- At its front a boom widens into a short ladder that carries a picker's frame. This piece links the boom's side to one ladder rail; there is one on each side.
- Datum: the boom's centreline.
- Boom: flat side at 30 mm, 40 mm high.
- Rail: flat inner face at 165 mm, a 40 mm square tube at the same height. The piece ends flush with the rail's rear end.
- A full rung crosses in front, its middle 70 mm ahead of this piece's middle.
- A corner brace from the boom lands on its rear face, up to 100 mm from the boom's side.
- On one side, a lug hangs below it, 64 mm from the centreline, and pulls or pushes vertically with up to 3.8 kN.
- 400 a year, used outdoors.

Both neighbours are flat and 135 mm apart, so a straight tube with square-sawn ends fits without any coping. I choose the rails' own section, 40 × 40 × 3 mm in S235: its top and bottom then lie flush with boom and rail, and all four sides can be welded.

The lug's pull is the load to check. It acts 34 mm from the boom's side. Even if the boom's weld took all of it, 3,800 × 34 = 129 N m over the tube's 4,800 mm³ is 27 MPa.

The flat rear face gives the brace a full seat, and the flat underside takes the lug. No holes are needed, so the same piece serves both sides, with the lug welded to one of them. It is coated with the boom.

The model, in build123d:

```python
"""Half rung. Its length runs along x, and the origin is its own middle, 97.5 mm from the boom's centreline."""

import math
from functools import cache
from build123d import *

def sin(angle):
    return math.sin(math.radians(angle))


def cos(angle):
    return math.cos(math.radians(angle))


TUBE = (40, 40, 3)
BOOM_TUBE = (60, 40, 3)
T = TUBE[0]
TUBE_CORNER = 1.5
LADDER_HALF = 205


def tube_bore(section):
    width, height, wall = section
    with BuildSketch() as sketch:
        RectangleRounded(width - 2 * wall, height - 2 * wall, (TUBE_CORNER - 1) * wall)
    return sketch.sketch


def tube_section(section):
    width, height, wall = section
    with BuildSketch() as sketch:
        RectangleRounded(width, height, TUBE_CORNER * wall)
        add(tube_bore(section), mode=Mode.SUBTRACT)
    return sketch.sketch


def sawn(section, length, start=0, end=0):
    """Stock along x about the origin, with its ends mitred about z."""
    extrude(Plane.YZ * section, amount=length / 2 + 60, both=True)
    split(bisect_by=Plane((-length / 2, 0, 0), z_dir=(cos(start), -sin(start), 0)))
    split(bisect_by=Plane((length / 2, 0, 0), z_dir=(-cos(end), sin(end), 0)))


BOOM_HALF = BOOM_TUBE[0] / 2


@cache
def make_half_rung():
    with BuildPart() as tube:
        sawn(tube_section(TUBE), LADDER_HALF - T - BOOM_HALF)
    return tube.part


result = make_half_rung()
```
